Under a sheet folder's table, one beam carries the ball screw that drives the back gauge; 60 are needed a year. Measured behind the bend line and up from the beam's underside, it rests on a 70 mm long foot centred at 295 mm, ends against an upright plate at 1,812, and carries 10 mm thick, 100 mm wide pads at 251 to 287 and 1,628 to 1,688 for bearing blocks that hold the screw's axis 34 mm above the pads and 84 mm up, with M8 screws at 269, 1,645 and 1,664, 35 mm either side of the middle, that come 10 mm out below the pads. A servo's plate joins its side at 1,680 to 1,688, a belt guard stands on top with M5 screws at 1,740, 25 mm either side, the screw's nut housing passes with its underside 54 mm up, and the screw thrusts with 6 kN at peak.

The axis at 84 mm, less 34 for the blocks and 10 for the pads, leaves 40 mm for the beam. A 100 × 40 × 5 mm tube of S235 fits: it is as wide as the pads, welds well to everything that joins it, and leaves 14 mm under the passing nut housing. A tube 70 mm high would stand in the housing's way.

The thrust acts 64 mm above the tube's middle and bends it with only 6,000 N × 64 mm / 15,400 mm³ = 25 MPa.

Sawn to 1,562 mm, it runs from just past the front pad to the upright plate. Six 11 mm holes in the top wall lie under the pads' threads, because the M8 screws come through and the tap needs room too. They are drilled before the pads are welded on. The belt guard's two M5 threads are cut straight into the 5 mm wall after welding.

CAD program (CadQuery, mm):

```python
"""Screw beam.

y = 0 is the bend line, and what lies behind it has negative y; z = 0 is the tube's mid-height, 20 above its underside.
"""

import cadquery as cq


def mid(span):
    return (span[0] + span[1]) / 2


def wide(span):
    return span[1] - span[0]


CLEAR = {3: 3.4, 4: 4.5, 5: 5.5, 6: 6.6, 8: 9, 10: 11, 12: 13.5, 16: 17.5, 20: 22}  # ISO 273 medium
SCREW_BEAM = (100, 40, 5)
BEAM_Y = (-1812, -250)
SCREW_Y = (-1635, -275)
FIXED_SCREW_Y, FREE_Y = [SCREW_Y[0] - 19.5 + v for v in (-9.5, 9.5)], SCREW_Y[1] + 6  # BK20 and BF20
SUPPORT_SCREW_X = (-35, 35)
PULLEY_Y = SCREW_Y[0] - 53
BELT_GUARD_LIP = 34
BELT_GUARD_Y = PULLEY_Y - 2 - BELT_GUARD_LIP  # its back
BELT_GUARD_SCREWS = [(x, BELT_GUARD_Y - 16) for x in (-25, 25)]


def hollow(width, height, wall, length):
    """Cold-formed tube along y, EN 10219."""
    bore = (
        cq.Workplane()
        .box(width - 2 * wall, length, height - 2 * wall)
        .edges("|Y")
        .fillet(wall)
    )
    return cq.Workplane().box(width, length, height).edges("|Y").fillet(2 * wall).cut(bore)


top = cq.Workplane("XY", origin=(0, 0, SCREW_BEAM[1] / 2))

tube = (
    hollow(*SCREW_BEAM, wide(BEAM_Y))
    .translate((0, mid(BEAM_Y), 0))
    .copyWorkplane(top)
    .pushPoints([(x, y) for x in SUPPORT_SCREW_X for y in (*FIXED_SCREW_Y, FREE_Y)])
    .hole(CLEAR[10], 2 * SCREW_BEAM[2])  # for tap and screw, under the pads
    .copyWorkplane(top)
    .pushPoints(BELT_GUARD_SCREWS)
    .hole(5, 2 * SCREW_BEAM[2])
)

result = tube
```
